A level screw rolls a jack's tray by moving a nut between two guide plates. This part closes the guides' rear ends and holds the screw against thrust in both directions.

Datum: the screw's axis, and the plane of the guides' ends.

- Guides: steel, 8 mm thick, 25 mm apart inside, from 20 mm below the axis to 20 above.
- Screw: 10 mm journal through the part, with a thrust bearing of 24 mm outside diameter against each face.
- Thrust: up to 6.5 kN either way, at 150% load off centre.
- In front of the datum plane, the tray's forks move 21 to 29 mm to either side of the axis, and come within 6 mm of that plane.
- The tray's underside comes down to 26 mm above the axis.
- The part is fixed to the guides for good. 3,000 are needed a year.

Thrust comes through the middle, and the guides hold the sides, so the part works as a short beam. Taken as a point load over the 33 mm between the guides' middles, 6.5 kN bends it with 54 Nm. A plate 40 mm high and 8 thick, less its hole, has 317 mm³, which gives about 170 MPa. S355 carries that.

It is laser-cut, deburred, welded on and powder-coated with the cradle. Both faces are flat, so the thrust bearings need no further seat. The hole is 10.3 mm: it clears the journal and leaves the bearings their whole face to stand on.

The height matches the guides, and stays 6 mm under the tray. The width is 51 mm, 5 mm more than the guides on each side, as a ledge for a 4 mm fillet. That fillet stands toward the forks, which still pass it by 2 mm.

CAD program (CadQuery, mm):

```python
"""Rear lug."""

import cadquery as cq

PLAY = 0.3  # of a pin in a welded lug
HEAVY_T = 8
WELD_LAND = 5
JOURNAL_D = 10
BAR_W = 25
SLOT_RIM = 20

result = (
    cq.Workplane("XY")
    .rect(BAR_W + 2 * (HEAVY_T + WELD_LAND), 2 * SLOT_RIM)
    .circle((JOURNAL_D + PLAY) / 2)
    .extrude(HEAVY_T)
)
```
